- Holds the left side of a racing drone's camera and takes nose-first hits.
- Datum: craft's centre at ground level; X forward, Y left, Z up.
- Post: 3.5 mm across, standing at (34.3, 13) from the plate's top at z = 4.5 to z = 24.5, with an M2 thread in its top.
- A deck ear, 1 mm thick, surrounds the post, with its underside at z = 15.7. It comes in from behind and ends at x = 37.3.
- Camera: flat side at y = 10. M2 pivot thread at x = 43.3, z = 18; a second thread 6 mm below it swings forward through 45°. The lens rim reaches 18 mm from the pivot.
- Canopy hook: 1.2 mm thick, 2.2 mm high, its middle at y = 12, its underside at z = 28.2, its tip at x = 43.6.
- Canopy shell: its inner face passes the post at y = 16 where z = 21, and at y = 15.1 where z = 27.5. Its front rim runs from x = 38.2 at z = 22 to x = 40.7 at z = 33.6.
- The propeller sweeps everything beyond y = 19.
- The plate's nose ends at x = 38.1.
- It carries half of the 8 g camera, in crashes too.
- No rattle; outdoors; 2,000 a year.

A part that is hit first and must not rattle should be soft, so it is moulded in TPU with 1° of draft.

The sleeve's bore is 3.45 mm, so it grips the 3.5 mm post by 0.05 mm. It is 0.2 mm deeper than the post is long; the screw in its lid squeezes that out before it seats. A 1 mm slot takes the deck's ear without play.

Round the camera screws the web is 2.4 mm thick. The pivot has a plain 2.2 mm hole, and the second screw an arc slot of 6 mm radius. The slot is cut 0.8° short at each end, because the screw's 0.1 mm of play gives about that much back. An upright rib stiffens the recess, cut away for the screw heads.

The front edge reaches 21.3 mm ahead of the pivot, to x = 64.6, which is 3.3 mm past the lens rim at its worst tilt. An edge only 0.3 mm past the rim would not guard the lens, as soft TPU gives that much in a light knock; 3.3 mm is eleven times the travel. A hard hit may still reach the lens, and the cheek may show at the edge of the picture. The hook's pocket narrows to 1.94 mm high at its end, beyond the hook's bevelled tip. Where the two touch, it is 1.99 mm high and pinches the 2.2 mm hook by about 0.2 mm. A pocket of 2.14 mm at its end would pinch by just 0.02 mm, which moulding tolerance can turn into a rattle.

The part in CadQuery (millimetres):

```python
"""Left cheek."""

import math
import cadquery as cq

M2_CLEAR = 2.2
SPACER_H = 5.0
SQUEEZE, GRIP = 0.2, 0.05  # by which a screw shortens a soft sleeve before it seats, and by which the sleeve is narrower than its post
DRAFT = 1.0  # on the soft mouldings
PAD_T, PLATE_T = 2.0, 2.5
PLATE_Z = PAD_T
PLATE_TOP = PLATE_Z + PLATE_T
ESC_T = 1.2
ESC_Z = PLATE_TOP + SPACER_H
ESC_TOP = ESC_Z + ESC_T
DECK_T = 1.0
DECK_Z = ESC_TOP + SPACER_H
POST_D = 3.5
FRONT_POST_X, FRONT_POST_Y, FRONT_POST_L = 34.3, 13.0, 20.0  # tapped at both ends
EAR_R = 3.0
PIVOT_X = 43.3
PIVOT_Z = 18.0
TILT_MOST = 45.0
CAMERA_W = 20.0
CAMERA_HOLES = 6.0
CHEEK_IN, CHEEK_WEB, CHEEK_EDGE = CAMERA_W / 2, 2.4, 0.4
SLEEVE_R, SLEEVE_TOP, SLEEVE_BORE, SCREEN_T, SCREEN_TOP = 2.8, 27.5, POST_D - GRIP, 1.0, 32.0
SLEEVE_FLANK = [(15.9, 21.0), (15.5, 24.5), (14.9, SLEEVE_TOP)]  # y, z: it leans in under the canopy
CHEEK_OUTLINE = [(38.5, 2.0, 0), (58.3, 2.0, 6), (64.8, 11.5, 10), (64.2, 21.5, 20), (61.2, 27.8, 5), (41.0, 33.6, 1), (38.5, 22.0, 0)]  # x, z, radius; its front stands 3.3 past the lens rim
CHEEK_RECESS = [(40.4, 4.6, 3.5), (56.0, 4.6, 2), (60.4, 12.6, 3), (58.6, 23.8, 3), (41.2, 26.4, 4), (40.0, 16.0, 30)]
CHEEK_RECESS_MOUTH = [(39.8, 3.8, 4), (58.2, 3.8, 2.5), (63.6, 13.0, 4), (61.8, 27.6, 4), (41.0, 29.2, 5), (39.4, 16.0, 30)]
CHEEK_CROWN = [(36, 16.9, 35.0), (45, 16.4, 32.8), (54, 15.4, 30.4), (66, 14.0, 28.0)]  # x, half width, top
RIB_X, RIB_R, RIB_RISE, SCREW_ROOM = 42.8, 2.3, 1.5, 4.8
SLOT_SHORT = 0.8  # degrees that a screw's play adds at each end of the tilt slot
HOOK_Y, HOOK_T, HOOK_Z, HOOK_H, HOOK_ROOT, HOOK_NECK, HOOK_TIP = 12.0, 1.2, 28.2, 2.2, 36.8, 40.9, 43.6  # a hook each side, in a pocket of the cheek


def rounded_outline(corners, plane):
    """A closed wire through corners (u, v, radius)."""
    points, bends = [cq.Vector(*c[:2]) for c in corners], []
    for k, (point, (_, _, radius)) in enumerate(zip(points, corners)):
        back, on = (points[k - 1] - point).normalized(), (points[(k + 1) % len(points)] - point).normalized()
        half = back.getAngle(on) / 2
        reach, crown = radius / math.tan(half), radius / math.sin(half) - radius
        bends.append((point + back * reach, point + (back + on).normalized() * crown, point + on * reach))
    outline = plane.moveTo(bends[-1][2].x, bends[-1][2].y)
    for (start, middle, end), (_, _, radius) in zip(bends, corners):
        outline = outline.lineTo(start.x, start.y)
        if radius:
            outline = outline.threePointArc((middle.x, middle.y), (end.x, end.y))
    return outline.close()


def side_plane(y):
    """X and Z of the craft, at y."""
    return cq.Workplane("XZ", origin=(0, y, 0))


def cheek_section(x, half, top):
    return (
        cq.Workplane("YZ", origin=(x, 0, 0))
        .spline([(half - 1.3, 0), (half - 0.3, 7), (half, 15), (half - 0.3, top - 10), (half - 1.3, top - 4), (CHEEK_IN + 2.3, top + 0.6)])
        .lineTo(CHEEK_IN - 1, top + 2)
        .lineTo(CHEEK_IN - 1, 0)
        .close()
    )


def loft(sections):
    return cq.Workplane(obj=cq.Solid.makeLoft([section.val() for section in sections]))


LEAN = math.tan(math.radians(DRAFT))


def cheek_post_room():
    """The left sleeve's bore, and the hole for the screw in its lid."""
    foot = (FRONT_POST_X, FRONT_POST_Y, PLATE_TOP)
    return (
        cq.Workplane("XY", origin=foot)
        .circle(SLEEVE_BORE / 2)
        .extrude(FRONT_POST_L + SQUEEZE)
        .union(cq.Workplane("XY", origin=foot).circle(M2_CLEAR / 2).extrude(SLEEVE_TOP + 0.1 - PLATE_TOP))
        .union(cq.Workplane(obj=cq.Solid.makeCone(SLEEVE_BORE / 2 + 0.4, SLEEVE_BORE / 2, 0.5, cq.Vector(*foot))))
    )


def cheek_pocket():
    """For the canopy's left hook."""
    width, height = HOOK_T + 0.2, HOOK_H - 0.26  # with the draft, it pinches the hook by 0.2 where they touch
    length = HOOK_TIP - HOOK_ROOT
    spread = 2 * length * math.tan(math.radians(DRAFT / 2))
    pocket = (
        cq.Workplane("YZ", origin=(HOOK_TIP + 0.4, HOOK_Y, HOOK_Z + HOOK_H / 2))
        .rect(width, height)
        .workplane(offset=-length)
        .rect(width + spread, height + spread)
        .loft()
    )
    # room for the rib behind the nose
    room = cq.Workplane("XY", origin=(HOOK_NECK + 0.1 - 3, HOOK_Y, HOOK_Z + 1)).box(3, HOOK_T + 0.2, 5, centered=(False, True, False))
    return pocket.union(room)


def cheek_sleeve():
    """It stands on the plate round the front post; the screw in its lid clamps it, with the deck's ear."""
    back, ahead, rise = FRONT_POST_X - SLEEVE_R, CHEEK_OUTLINE[0][0] + 1, LEAN * (FRONT_POST_Y - CHEEK_IN)
    screen = CHEEK_IN + SCREEN_T
    post = cq.Workplane("XY", origin=(FRONT_POST_X, FRONT_POST_Y, PLATE_TOP)).circle(SLEEVE_R).extrude(SCREEN_TOP - PLATE_TOP)
    wall = (
        cq.Workplane("XY", origin=(0, 0, PLATE_TOP))
        .polyline([(back - 0.1, CHEEK_IN), (ahead + 1.6, CHEEK_IN), (ahead + 1.5, screen), (ahead, screen + 1), (ahead - 0.1, 15), (FRONT_POST_X, 15), (back + 0.02, FRONT_POST_Y + 0.2)])
        .close()
        .extrude(SCREEN_TOP - PLATE_TOP)
    )
    side = (
        cq.Workplane("YZ")
        .polyline([(CHEEK_IN, PLATE_TOP), (SLEEVE_FLANK[0][0], PLATE_TOP), *SLEEVE_FLANK[:2], (SLEEVE_FLANK[2][0], SLEEVE_TOP - rise / 2), (screen, SLEEVE_TOP + rise / 2),
                   (screen, SCREEN_TOP - 0.1), (CHEEK_IN, SCREEN_TOP)])
        .close()
        .extrude(50)
    )
    return post.union(wall).intersect(side)


def screw_slots(plane, width, depth):
    """The pivot's hole and the tilt slot round it."""
    first, last = SLOT_SHORT - 90, TILT_MOST - SLOT_SHORT - 90
    middle, inner, outer = (first + last) / 2, CAMERA_HOLES - width / 2, CAMERA_HOLES + width / 2

    def polar(radius, angle):
        return PIVOT_X + radius * math.cos(math.radians(angle)), PIVOT_Z + radius * math.sin(math.radians(angle))

    return (
        plane.moveTo(PIVOT_X, PIVOT_Z)
        .circle(width / 2)
        .moveTo(*polar(inner, first))
        .threePointArc(polar(inner, middle), polar(inner, last))
        .tangentArcPoint(polar(outer, last), relative=False)
        .threePointArc(polar(outer, middle), polar(outer, first))
        .tangentArcPoint(polar(inner, first), relative=False)
        .close()
        .extrude(-depth)
    )


def make_left_cheek():
    floor, widest = CHEEK_IN + CHEEK_WEB, CHEEK_IN + CHEEK_EDGE
    cheek = (
        rounded_outline(CHEEK_OUTLINE, side_plane(widest))
        .extrude(-8, taper=DRAFT)
        .union(rounded_outline(CHEEK_OUTLINE, side_plane(widest)).extrude(CHEEK_EDGE, taper=45))
        .intersect(loft([cheek_section(*row) for row in CHEEK_CROWN]))
    )
    cheek = cheek.faces("%BSPLINE").sort(lambda f: f.Area())[-1].edges().filter(lambda e: e.Center().x > 42).fillet(0.9)

    recess = loft([rounded_outline(CHEEK_RECESS, side_plane(floor)), rounded_outline(CHEEK_RECESS_MOUTH, side_plane(CHEEK_CROWN[0][1] + 0.2))])
    rib = cq.Workplane("XY", origin=(RIB_X, floor + RIB_RISE - RIB_R, 0)).circle(RIB_R).extrude(30)
    cheek = cheek.cut(recess.cut(rib)).union(cheek_sleeve()).cut(cheek_post_room()).cut(cheek_pocket())

    # slot for the deck's ear, without play
    cheek = cheek.cut(cq.Workplane("XY", origin=(FRONT_POST_X, FRONT_POST_Y, DECK_Z)).box(2 * EAR_R + 0.6, 12, DECK_T, centered=(True, True, False)))
    for plane, width, depth in ((side_plane(CHEEK_IN), M2_CLEAR, CHEEK_WEB), (side_plane(floor), SCREW_ROOM, RIB_RISE + 0.1)):
        cheek = cheek.cut(screw_slots(plane, width, depth))
    return cheek


result = make_left_cheek()
```
